A 2 g servo tilts the camera of a toy quadcopter through a pair of gears, and this is the one on the servo. Datum: the servo's output axis, with distances outward from its case.

The output is a 15-tooth spline, 3.0 mm over the teeth and 2.6 at the root, from 0.2 to 2.7 mm out. It is hollow for a 1.4 x 4 mm screw with a 2.7 mm head. The mating gear is of acetal, with 20 teeth of module 0.7, and spans 2.45 to 4.05 mm out where the teeth meet. Its centre is 17.6 mm ahead of the axis and 16° up. It must turn 90° for 60° of servo. A circuit board stands 7.6 mm behind the axis and must not be touched at any angle.

The servo stalls at 20 mN m. Build rate is 100,000 a year.

The ratio asks for 30 teeth, and a full wheel of that size would have a radius of 11.2 mm, well into the board at 7.6 mm. Only 60° of it ever works, so I make a sector. Ten teeth are enough: the six that pass the mesh and two to spare at each end, in case the spline is fitted a step off. At the far end of its swing the sector reaches about 3 mm behind the axis.

PA6 is tough enough for a fine moulded spline and runs quietly on the acetal gear. At stall a tooth carries 20/10.5 = 1.9 N.

The teeth are 1.6 mm thick, level with the mate. A 5.4 mm hub runs back to 0.3 mm from the servo's case and takes in nearly all of the spline, with a 45° lead-in. The screw clamps a 1 mm web against the shaft's end.

The model, in build123d:

```python
"""Servo gear. A sector, screwed on the servo's spline, with two teeth to spare at each end; z runs outward from the teeth's inner face"""

import math
from build123d import *

GEAR_MODULE, POD_TEETH, SERVO_TEETH, BACKLASH, MESH_ANGLE = 0.7, 20, 30, 0.1, -16
GEAR_X, GEAR_T, GEAR_HUB_D, TILT_RANGE = 12.85, 1.6, 5.4, 90
GEAR_RATIO = SERVO_TEETH / POD_TEETH
SERVO_X = (-5.6, 10.4)
SPLINE_D, SPLINE_ROOT_D, SPLINE_TEETH, SERVO_SHAFT_X, HORN_SCREW_X = 3, 2.6, 15, 13.1, 14.1  # the 2 g servo's 15-tooth spline
CUT = Mode.SUBTRACT


def polar(r, angle, centre=(0, 0)):
    return centre[0] + r * math.cos(math.radians(angle)), centre[1] + r * math.sin(math.radians(angle))


def post(x, y, z0, z1, d, taper=0.0):
    """A round post of diameter d at z0, which narrows by taper on its way to z1."""
    plane, high = Plane((x, y, z0), x_dir=(1, 0, 0), z_dir=(0, 0, z1 - z0)), abs(z1 - z0)
    return Solid.make_cone(d / 2, d / 2 - high * math.tan(math.radians(taper)), high, plane) if taper else Solid.make_cylinder(d / 2, high, plane)


def turned(points, middle=0.0, span=360.0):
    """The outline (r, z), revolved about z through span degrees round the direction middle."""
    with BuildPart() as body:
        with BuildSketch(Plane.XZ.rotated((0, 0, middle - span / 2 if span < 360 else 0))):
            Polygon(*points, align=None)
        revolve(axis=Axis.Z, revolution_arc=span)
    return body.part


def spline(play=0.0):
    """The section of the servo's spline; with play, of its bore."""
    with BuildSketch() as section:
        Polygon(*(polar(d / 2 + play, (k + t) * 360 / SPLINE_TEETH) for k in range(SPLINE_TEETH)
                  for d, t in ((SPLINE_ROOT_D, -0.42), (SPLINE_D, -0.08), (SPLINE_D, 0.08), (SPLINE_ROOT_D, 0.42))), align=None)
    return section.sketch


def root_r(teeth):
    return GEAR_MODULE * (teeth / 2 - 1.25)


def tooth(teeth):
    """An involute tooth of 20 degrees along +X, thinned by half the backlash."""
    pitch_r = GEAR_MODULE * teeth / 2
    base, tip, foot = pitch_r * math.cos(math.radians(20)), pitch_r + GEAR_MODULE, root_r(teeth) - 0.3
    involute = lambda r: math.tan(math.acos(base / r)) - math.acos(base / r)
    half = lambda r: math.degrees((math.pi * GEAR_MODULE - BACKLASH) / (4 * pitch_r) + involute(pitch_r) - involute(r))
    with BuildSketch() as section:
        with BuildLine():
            for s in (1, -1):
                Spline(*(polar(r, s * half(r)) for r in (base + (tip - base) * (k / 4) ** 1.5 for k in range(5))))
            Line(polar(tip, half(tip)), polar(tip, -half(tip)))
            Polyline(polar(base, half(base)), polar(foot, half(base) + 0.5), polar(foot, -half(base) - 0.5), polar(base, -half(base)))
        make_face()
    return section.sketch


flank, pitch = tooth(SERVO_TEETH), 360 / SERVO_TEETH
count, first = round(TILT_RANGE / GEAR_RATIO / pitch) + 5, MESH_ANGLE + 180 - 2 * pitch
span, hub, floor = count * pitch, SERVO_X[1] + 0.3 - GEAR_X, SERVO_SHAFT_X - GEAR_X
with BuildPart() as gear:
    with BuildSketch():
        with PolarLocations(0, count, first, span):
            add(flank)
    extrude(amount=GEAR_T)
    add(turned([(0, 0), (root_r(SERVO_TEETH), 0), (root_r(SERVO_TEETH), GEAR_T), (0, GEAR_T)], first + (span - pitch) / 2, span))
    add(post(0, 0, hub, GEAR_T, GEAR_HUB_D))
    extrude(spline(0.02).moved(Pos(0, 0, floor)), floor - hub, dir=(0, 0, -1), mode=CUT)
    add([post(0, 0, hub - 0.1, hub + 0.45, SPLINE_D + 0.7, 45), post(0, 0, 0, GEAR_T, 1.6), post(0, 0, HORN_SCREW_X - GEAR_X, GEAR_T, 3)], mode=CUT)

result = gear.part
```
